- Seals a motor's terminal box to the frame, to IP54, against dust and splashes at 5 to 40 °C.
- Datum: centre of the box.
- Frame: a flat bare pad, 71 mm high and longer than that along the motor.
- Box: a square rim, 69 mm outside and 63.6 mm inside, but 5 mm wide at the upper rear, with a solid column in each corner that starts 26.7 mm from both centre lines.
- Four round metal feet on the box, 6.4 mm in diameter, at ±30 mm both ways. They must touch the pad, since they earth the box, and they hold the rim 1.15 mm off it. The box screws pass through them.
- A lead grommet with a 12.2 mm flange sits on the pad, 24.5 mm toward the front and 5.5 mm below centre.
- 10,000 pieces a year.

The box's feet fix the gap at 1.15 mm, so the thickness alone sets the squeeze. A 1.5 mm sheet is pressed by 0.35 mm, or 23%, however hard the screws are tightened. Nitrile rubber is soft enough for that and stands splashes. A flat shape with straight-through holes is cut on a steel-rule die.

The outside is 70.6 mm square, just inside the 71 mm pad. The opening is 62 mm across, which leaves a 4.3 mm strip along each side. It covers the 2.7 mm rim with 0.8 mm to spare inside and outside, and 3.5 mm of the wider stretch, so a small shift at assembly doesn't open a leak. It also clears the grommet's flange by 0.4 mm.

The corners stay solid under the box's columns, with a 6.5 mm hole for each foot. The feet pass through to bare metal and also locate the gasket. The thinnest rubber beside a hole is about 2 mm.

The part in OpenSCAD (millimetres):

```openscad
// Box gasket.

$fn = 96;

PAD_W = 71;
BOX_W = 68;
GASKET_T = 1.5;
BOX_FOOT_D = 6.4;  // four bare feet pass the gasket, take the screws' load and earth the box
BOX_SCREW_STEP = 60;
CORNERS = [[-1, -1], [1, -1], [1, 1], [-1, 1]];
BOX_SCREWS = CORNERS * BOX_SCREW_STEP / 2;
eps = 0.01;

module rounded_square(w, r) {
    offset(r = r) square(w - 2 * r, center = true);
}

module drill(places, d, depth) {
    for (p = places)
        translate([p.x, p.y, -eps]) cylinder(d = d, h = depth + 2 * eps);
}

// The box's inside, between its four screw columns.
module box_room(wall, column = 5.1) {
    difference() {
        square(BOX_W - 2 * wall, center = true);
        for (c = CORNERS)
            translate(c * BOX_W / 2) rounded_square(2 * (wall + column), 3.3);
    }
}

module gasket() {
    difference() {
        linear_extrude(GASKET_T)
            difference() {
                rounded_square(PAD_W - 0.4, 5);
                box_room(3, column = 7);
            }
        drill(BOX_SCREWS, BOX_FOOT_D + 0.1, GASKET_T);
    }
}

gasket();
```
